- Insulates the earthed metal back of a power strip from the 230 V rails and wires in front of it.
- Datum: centre of the back's inner face, x across, z up (mm).
- The back is flat over 51.2 in width; the case's end walls stand at z -449.8 and 449.8.
- Live rail edges run 2.3 in front of the metal, out to x ±19.4, from z -436.3 to -49.7. Insulated wires continue to the upper end.
- Threaded collars, diameter 5.2, stand 1.2 out of the metal at x 0, z -311.15 and 311.15.
- An earth stud stands at x -14, z 394. Its welded flange, diameter 5.5 and 1 high, carries a 9 mm washer. The film must stay clear of both.
- The inside may reach 60 °C.
- 10,000 a year.

With live edges only 2.3 mm from earthed metal, a solid layer has to lie between them. I choose flame-retardant polycarbonate film, 0.5 mm thick and self-adhesive. It leaves 1.8 mm of air in front of the rails. A steel-rule die cuts the outline and holes in one stroke.

The sheet is 50 x 880 mm. In width it stops 0.6 mm short of each bend, so it lies flat, and still reaches 5.6 mm past the outermost rail. At the lower end it runs 3.7 mm past the rails. Corners of 2 mm radius are less likely to lift than sharp ones.

Two 7 mm holes clear the collars by 0.9 mm all round. A 12 mm hole keeps the film 1.5 mm clear of the earth washer all round, and 3.25 mm clear of the stud's flange. The washer rests on that flange, 0.5 mm higher than the film, so the film stays out of the bond.

CAD program (FreeCAD, mm):

```python
"""Liner. Self-adhesive film between the channel (the metal back) and the rails and wires.

Drawn lying down on the brief's datum: y is the brief's z, and +z points from the metal toward the rails.
CHANNEL_STUD and PEG_Z give heights from the case's lower end.
"""

import FreeCAD as App
import Part
from FreeCAD import Vector

LENGTH = 902
CHANNEL_STUD = (-14, 845)
PEG_PITCH = 14 * 44.45  # a rack's keyholes repeat every 7 U
PEG_Z = ((LENGTH - PEG_PITCH) / 2, (LENGTH + PEG_PITCH) / 2)
LINER_W, LINER_L, LINER_T, LINER_R = 50, 880, 0.5, 2
LINER_HOLES = [((0, z - LENGTH / 2), 7) for z in PEG_Z] + [((CHANNEL_STUD[0], CHANNEL_STUD[1] - LENGTH / 2), 12)]

liner = Part.makeBox(LINER_W, LINER_L, LINER_T, Vector(-LINER_W / 2, -LINER_L / 2, 0))
liner = liner.makeFillet(LINER_R, [e for e in liner.Edges if e.BoundBox.ZLength > LINER_T / 2])
for (x, y), d in LINER_HOLES:
    liner = liner.cut(Part.makeCylinder(d / 2, LINER_T, Vector(x, y, 0)))

result = liner
Part.show(result)
```
